Boats full of solar wafers ride on an aluminium tray into a coating chamber. One piece under each boat guides it into place and keeps it there.

Datum: tray floor, middle of the tray's width.
- The tray's rims stand 642 mm apart inside and 36 mm above the floor; the inside bend radius is 4 mm.
- The boat is aluminium, weighs 15 kg and measures 620 mm over its two end plates, which stand on the tray floor.
- Each end plate has a notch in its foot, on the boat's centre line: 9 mm deep, 6.8 mm wide in its upper 2 mm and flared below that to 26 mm at the foot.
- A robot may set the boat down 5 mm off lengthwise. It must end within 1 mm, lengthwise and sideways.
- The rib stands across the tray and is welded to its floor.
- Service: vacuum, up to 250 °C, TMA and ozone.
- 540 a year.

The rib has to catch a boat that arrives 5 mm off and leave it within 1 mm, hot or cold.

It is a flat piece, laser cut from 6 mm 5052, welded to the tray and then hard anodised with it. At 6 mm it has 0.4 mm of play on each side in the 6.8 notch. Its middle is 8 mm high, past the flare but under the notch's top at 9, so the boat stands on the tray floor and the rib only locates it.

Both ends rise to 36 mm, level with the rims. Their inner edges slope from 317 mm off centre at the top to 310.6 at the foot. That catches a boat up to 7 mm off and leaves 0.8 mm at each end, where the top of the notch meets the slope.

Aluminium grows with the boat. A stainless rib would lag by 620 × 7e-6 × 230 = 1.0 mm and use up over half of the 1.7 mm of total play.

The lower corners are cut off to clear the tray's bends, and the ends stop 0.5 mm short of the rims.

CAD program (OpenSCAD, mm):

```openscad
// Carrier rib, drawn lying flat: x runs across the tray from its middle, y up from its floor, z through the thickness.

$fn = 96;

BOAT_LENGTH = 620;
CARRIER_WIDTH = 650;
CARRIER_SHEET = 4;
BOAT_RIB = [6, 8, 36];  // thickness, low height, high height

module carrier_rib() {
    t = BOAT_RIB[0];
    low = BOAT_RIB[1];
    high = BOAT_RIB[2];
    end = CARRIER_WIDTH / 2 - CARRIER_SHEET;
    foot = BOAT_LENGTH / 2 + 0.6;
    half = [
        [end - CARRIER_SHEET, 0],
        [end - 0.5, CARRIER_SHEET],
        [end - 0.5, high],
        [end - 4, high],
        [foot, low]
    ];
    other_half = [for (i = [len(half) - 1 : -1 : 0]) [-half[i][0], half[i][1]]];

    linear_extrude(height = t, center = true)
        polygon(concat(half, other_half));
}

carrier_rib();
```
